In a two-stage forklift mast, the inner frame slides on rollers. Design the stub that carries one of the upper rollers on the outer frame. It also holds a pad that guides the inner frame sideways.

Distances are from the face of the outer frame's web:
- The web is S355 plate 10 mm thick, with a 35 mm hole.
- The roller has a 35 mm bore and is 20 mm wide, with its near side at 3 mm. Its inner ring measures 48 mm outside.
- The inner frame slides past at 28 mm.
- The bronze pad is 28 mm across and 10 thick, and an M12 × 20 set screw backs it. Once the frames are welded and fitted, it is set to 0.3 mm of play from behind the web. It must also go back flush.

Radial load: 17 kN. Needed: 200 a year.

Roller seat, shoulder and pad pocket share one axis, so the stub is turned from bar. S355 welds well to the web.

The root is 35.04 mm, pressed into the 35 mm hole. A 4 mm bevel at its back takes the weld flush. A collar 45 mm across and 3 mm thick sets the roller off the web and touches only its inner ring. Beyond the 20 mm seat, a 33 mm groove takes a circlip.

The stub ends at 26.5 mm, which leaves 1.5 mm to the sliding frame. A pocket 28.2 mm across and 10 deep lets the pad go back flush; set to its play, the pad stands out 1.2 mm. An M12 thread runs right through, so the screw can be turned from behind.

The roller's middle is 13 mm from the web: 17 kN × 13 mm = 221 N m, or about 53 MPa round the threaded bore.

The model, in CadQuery:

```python
"""Top roller stub."""

import cadquery as cq

CIRCLIP = {20: (19, 1.2, 4, 2.6, 4, 3.6), 25: (23.9, 1.2, 4.4, 3, 4, 4.2), 30: (28.6, 1.5, 5, 3.5, 4.5, 4.8), 35: (33, 1.5, 5.6, 3.9, 5, 5.2)}  # DIN 471: groove, thickness, lug height, back, lug width, gap
WEB_T = 10
GUIDE = (35, 75.5, 20)  # guide roller: bore, tread, width
STUB_SHOULDER, STUB_L, STUB_FIT, STUB_BEVEL = 3, 26.5, 0.04, 4
PAD_D = 28
PAD_SEAT = 10
PAD_SCREW = 12


def roller_seat(start):
    """The end of a stub or pin: the roller's seat from that z, and the circlip's groove."""
    r, groove, seat = GUIDE[0] / 2 + 0.01, CIRCLIP[GUIDE[0]][0] / 2, start + GUIDE[2]
    return [(r, start), (r, seat), (groove, seat), (groove, seat + 1.6), (r, seat + 1.6), (r, STUB_L - 0.5), (r - 0.5, STUB_L), (0, STUB_L)]


def stub_profile(plate):
    """z is 0 on the plate. It is pressed through that plate's thickness, and welded in the bevel at its back."""
    r = (GUIDE[0] + STUB_FIT) / 2
    return [(0, -plate), (r - STUB_BEVEL, -plate), (r, STUB_BEVEL - plate), (r, 0), (r + 5, 0), (r + 5, STUB_SHOULDER), *roller_seat(STUB_SHOULDER)]


plate = WEB_T

result = (
    cq.Workplane("XZ")
    .polyline(stub_profile(plate))
    .close()
    .revolve(360, (0, 0), (0, 1))
    .faces(">Z")
    .workplane(origin=(0, 0, STUB_L))
    .cboreHole(PAD_SCREW, PAD_D + 0.2, PAD_SEAT)
)
```
